A nickel-titanium coil drives the shutters of a dryer when it gets hotter than 70 °C. It hangs free between them and touches nothing, so something must bring the heater's warmth to all its turns. That is this part.

Measure from the inner face of the heated aluminium plate and from the middle of the coil's length. The coil is 7 mm in diameter. Cold, its turns are 59 mm long and its axis is 8 mm from the plate. Hot, it shortens to 42 mm and moves to 6.2 mm from the plate. Its straight tails leave at both ends.

The heater sits on the plate's other face. Two M3 screws come through at ±31 mm on the centre line, with heads 5.6 mm across and 2.4 mm high on the coil's side.

The part goes into a plastic lane 13 mm wide, 72.8 mm long and 17.4 mm deep, whose walls close in by 1 degree each. The heater limits itself at 120 °C. 2,000 a year are needed.

The coil can't be clamped to anything warm, so I surround it on three sides with metal that is. A length of 6063 aluminium channel does this: sawn to 71 mm and drilled twice in a jig.

The channel is 12 mm wide and 15 mm high with 1.5 mm walls. Its base is bolted flat to the plate, back to back with the heater, and conducts heat into both side walls. These stand 1 mm from the coil, near enough to warm it across the air. They reach 3.5 mm past the cold coil, and the channel is 6 mm longer than its turns at each end, so every turn is covered. The ends are open for the tails.

The 3.2 mm holes are at ±31 mm. The screw heads rise to 3.9 mm from the plate, and the cold coil passes 0.6 mm above them. When it shortens and drops, it has already drawn clear of the heads.

In the tapering lane the channel still has about 0.2 mm on each side at its deepest point.

The model, in FreeCAD:

```python
"""Coil shield. A channel, bolted back to back with the heater, that carries its heat round every turn of the memory coil"""

import FreeCAD as App
import Part
from FreeCAD import Vector

SHIELD = (12, 15)
SHIELD_T = 1.5
SHIELD_L = 71
HEATER_SCREWS = [(0, -31), (0, 31)]
SMALL_CLEAR = 3.2

w, h = SHIELD[0] / 2, SHIELD[1]
section = Part.makePolygon([
    Vector(-w, 0, -SHIELD_L / 2),
    Vector(w, 0, -SHIELD_L / 2),
    Vector(w, h, -SHIELD_L / 2),
    Vector(w - SHIELD_T, h, -SHIELD_L / 2),
    Vector(w - SHIELD_T, SHIELD_T, -SHIELD_L / 2),
    Vector(SHIELD_T - w, SHIELD_T, -SHIELD_L / 2),
    Vector(SHIELD_T - w, h, -SHIELD_L / 2),
    Vector(-w, h, -SHIELD_L / 2),
    Vector(-w, 0, -SHIELD_L / 2),
])
shield = Part.Face(section).extrude(Vector(0, 0, SHIELD_L))

holes = [Part.makeCylinder(SMALL_CLEAR / 2, 3, Vector(0, 0, z), Vector(0, 1, 0)) for _, z in HEATER_SCREWS]

result = shield.cut(holes)
Part.show(result)
```
